- Joins the rod of a robot's spring balancer to a pivot pin on the turret. Datum: the eye's centre.
- Rod: 40 across, with an end thread M30x1.5 that is 32 long. Its shoulder seats 95 mm from the pin's axis.
- Along the pin: lip seal, 60 across and 8 wide, from -34 to -26; two taper roller bearings, 68 across, from -22 to 16; a cap 98 across seats at 35, with four M5 screws on an 83 circle.
- The pin's lug begins at -40 and must not be touched.
- Pull of 10.4 to 19 kN, never reversing. The springs also try to twist the rod as they work.
- Outdoor-type dust and splashes; 300 a year.

The pull is modest for the size that the bearings impose. A ring 102 across and 70 wide leaves 17 mm of iron on each side of them: 19,000 / (2 x 17 x 70) = 8 MPa. Ductile iron, cast flat with a core in the eye, is ample and saves cutting the shape from a block.

A round neck tapers from about 60 mm at the eye to about 56 mm and ends in a milled face at 95, on which the rod's shoulder is tightened. The M30x1.5 thread is 36 deep, longer than the rod's end, so the shoulder seats first. Its drilled hole still leaves 20 mm to the bearing seat.

Because the springs could unscrew the rod, an M8 set screw, 78 mm from the eye's centre, locks the thread from the side. The bearing seat is bored from the cap's side and stops at a 13 mm lip, which holds the seal.

The part in CadQuery (millimetres):

```python
"""Rod eye."""

import math
import cadquery as cq


def polar(r, angle, centre=(0, 0)):
    return centre[0] + r * math.cos(math.radians(angle)), centre[1] + r * math.sin(math.radians(angle))


def bolt_circle(d, count, first=0, centre=(0, 0)):
    return tuple(polar(d / 2, first + 360 * k / count, centre) for k in range(count))


DRAFT, STOCK, LEAD_IN, BLEND = 1.5, 4, 1, 4
PITCH = {3: 0.5, 4: 0.7, 5: 0.8, 6: 1, 8: 1.25, 10: 1.5, 12: 1.75, 16: 2}
DRILL_POINT = 118
SNUG = 0.02
RIM_BREAK, RIM_TIP = 1, 1.5  # the chamfer round a faced boss, wide enough for the casting's scatter, and how deep its cutter's point runs
PIN_BEARING = (40, 68, 19)
PIN_SEAL = (45, 60, 8)
EYE_D = 102
EYE_WIDE = 70
EYE_LIP = 13
CAP_SCREW = 5
CAP_HOLES = bolt_circle(83, 4, 45)
ROD_NECK = 95
ROD_THREAD = 30
ROD_PITCH = 1.5
SLOPE = math.tan(math.radians(DRAFT))


def revolved(points):
    return cq.Workplane("XZ").polyline(points).close().revolve(360, (0, 0), (0, 1))


def barrel(d, z0, z1, parting=0):
    """A boss through the parting, where it is d across."""
    return revolved([(0, z0), (d / 2 - SLOPE * abs(z0 - parting), z0), (d / 2, parting), (d / 2 - SLOPE * abs(z1 - parting), z1), (0, z1)])


def pilot(d, depth, pitch):
    """Diameter and full depth of the drill that a hole starts with."""
    return round(d - pitch + 0.01, 1), depth + math.ceil(3 * pitch)


def drill_tip(d):
    return d / 2 / math.tan(math.radians(DRILL_POINT / 2))


# The casting: the eye and the rod's neck, with a fillet round its foot
neck = (
    cq.Workplane("XZ")
    .polyline([(20, 0), (20, 31), (ROD_NECK + STOCK - 1, 28), (ROD_NECK + STOCK, 0)])
    .close()
    .revolve(360, (0, 0), (1, 0))
)
body = (
    barrel(EYE_D + 2, -EYE_WIDE / 2 - STOCK, EYE_WIDE / 2 + STOCK)
    .union(neck)
    .edges(cq.selectors.BoxSelector((35, -35, -35), (55, 35, 35), boundingbox=True))
    .fillet(BLEND)
)

# Cap face and inner face, with their rims chamfered
top = EYE_WIDE / 2
rim = EYE_D / 2 - RIM_BREAK
face_r = EYE_D / 2 + 3
facing = revolved([
    (0, top), (rim, top), (rim + RIM_TIP, top - RIM_TIP), (rim + 2 * RIM_TIP, top),
    (face_r, top), (face_r, top + STOCK + 1), (0, top + STOCK + 1),
])
body = body.cut(facing).cut(facing.mirror("XY"))

# Bearing seat and seal seat
bearing_r, seal_r = (PIN_BEARING[1] - SNUG) / 2, (PIN_SEAL[1] - SNUG) / 2
shoulder = EYE_LIP - top
body = body.cut(revolved([
    (0, top + 0.5), (bearing_r + LEAD_IN + 0.5, top + 0.5), (bearing_r, top - LEAD_IN), (bearing_r, shoulder),
    (seal_r + LEAD_IN, shoulder), (seal_r, shoulder - LEAD_IN), (seal_r, -top - 0.5), (0, -top - 0.5),
]))

# Cap screws
drill_d, drill_depth = pilot(CAP_SCREW, 15, PITCH[CAP_SCREW])
tip = -drill_depth - drill_tip(drill_d - 0.1)
cap_hole = revolved([
    (0, 1), (CAP_SCREW / 2, 1), (CAP_SCREW / 2, -15), (drill_d / 2, -15),
    (drill_d / 2, -drill_depth), (0.05, tip), (0, tip),
])
for x, y in CAP_HOLES:
    body = body.cut(cap_hole.translate((x, y, top)))

# Rod face and rod thread
rod_end = cq.Workplane("YZ", origin=(ROD_NECK, 0, 0))
drill_d, drill_depth = pilot(ROD_THREAD, 36, ROD_PITCH)
body = (
    body.cut(rod_end.circle(32).extrude(STOCK + 1))
    .cut(rod_end.circle(ROD_THREAD / 2).extrude(-36))
    .cut(rod_end.circle(drill_d / 2).extrude(-drill_depth))
)

# a set screw keeps the springs from unscrewing the rod
set_screw = cq.Workplane("XY", origin=(ROD_NECK - 17, 0, -30)).circle(8 / 2).extrude(18 + 1)
result = body.cut(set_screw)
```
